- The door closes the rear of a toy quadcopter's battery bay. A teenager opens it at every charge, without tools.
- Datum: the hinge line, with x along it, y to the rear and z up; mm.
- Lower shell: two cheeks with inner faces at x = ±10.5, widening to ±10.6 at the top. Each has an upright groove 1.75 wide at the hinge line and 2.0 at the top, centred on y = 0, with a round bottom for a hinge pin and its end wall at x = ±12.7 there. The groove runs on to the top of the cheek.
- Upper shell: its underside is at z = 9.6. Stops at x = ±7.1 meet the door at y = -0.8. Legs close the grooves above z = 0.95, but only from x = ±11.23 outward.
- The cell slides out over a floor at z = 2.1, so the open door must drop well below that.
- It must stay shut in a hard landing, with an 8 g cell behind it.
- 100,000 a year.

A loose lid would get lost, so the door stays on its hinge. The grooves are open until the upper shell goes on, so plain moulded pins of 1.5 mm, reaching to x = ±12.4, can simply be laid in. No rod is needed.

Polypropylene suits the repeated bending of the catches. The plate is 20.4 mm wide and 1.6 thick and ends 0.2 below the upper shell. Its lower edge is rounded about the hinge line, so it can swing down and fold under the craft.

A 1 mm slot near each side frees a finger 1.2 mm thick and 8.2 long. Its tip reaches 0.6 mm into the same groove that holds the pin, so the catch needs no extra feature in the cheek. The cheek bears on the catch's lower edge, 7 mm from the finger's root, so bending by 0.6 mm there strains it by 1.5 x 1.2 x 0.6 / 7², or 2.2%, which polypropylene takes repeatedly. The ramp is gentle for shutting and steeper for opening.

A 7 mm wide ledge stands out 1.6 mm for a fingernail.

CAD program (OpenSCAD, mm):

```openscad
// Battery door. On its hinge line. The two edge fingers click into the grooves of the cheeks, over a gentle ramp to shut and a steep one to open

$fn = 96;
eps = 0.01;

SIDES = [1, -1];
FLOOR = 1.2;
RIB_DRAFT = 0.75;
PLAY = 0.2;  // between moulded pieces that move on each other
BAY_HALF = 10.5;
BELLY = 8.7;
BAY_FLOOR = FLOOR - BELLY;
HINGE_Z = -9.6;
PIN_D = 1.5;
PIN_X = 12.4;
DOOR_HALF = BAY_HALF - 0.3;
DOOR_H = -HINGE_Z - PLAY;
DOOR_T = 1.6;
FINGER_W = 1.2;
FINGER_L = 8.2;
FINGER_GAP = 1;
FINGER_CATCH = 0.6;
GRIP_W = 7;
GRIP_T = 1.3;
GRIP_OUT = 1.6;
GRIP_Z = 6.8;

// A rib or block that stands on z = 0 and narrows toward its free end.
module drafted(length, width, height, draft = RIB_DRAFT) {
    inset = 2 * height * tan(draft);
    linear_extrude(height, scale = [1 - inset / length, 1 - inset / width])
        square([length, width], center = true);
}

catch = BAY_HALF - BAY_FLOOR * tan(RIB_DRAFT) + FINGER_CATCH;
root = DOOR_HALF - FINGER_W;

module finger_catch() {
    translate([0, 0, DOOR_H - 1.2])
        linear_extrude(1.2)
            polygon([
                [root, -1.2], [DOOR_HALF, -1.2], [catch, 0],
                [catch, 0.58], [DOOR_HALF, 1.27], [root, 1.27]
            ]);
}

module door() {
    difference() {
        translate([-DOOR_HALF, -DOOR_T / 2, 0])
            cube([2 * DOOR_HALF, DOOR_T, DOOR_H]);
        for (side = SIDES)
            translate([side * (root - FINGER_GAP / 2) - FINGER_GAP / 2, -DOOR_T / 2 - eps, DOOR_H - FINGER_L])
                cube([FINGER_GAP, DOOR_T + 2 * eps, FINGER_L + eps]);
    }

    finger_catch();
    mirror([1, 0, 0]) finger_catch();

    rotate([0, 90, 0]) {
        cylinder(h = 2 * DOOR_HALF, d = DOOR_T, center = true);
        cylinder(h = 2 * PIN_X, d = PIN_D, center = true);
    }

    translate([0, 0, GRIP_Z])
        rotate([-90, 0, 0])
            drafted(GRIP_W, GRIP_T, DOOR_T / 2 + GRIP_OUT, 2);
}

door();
```
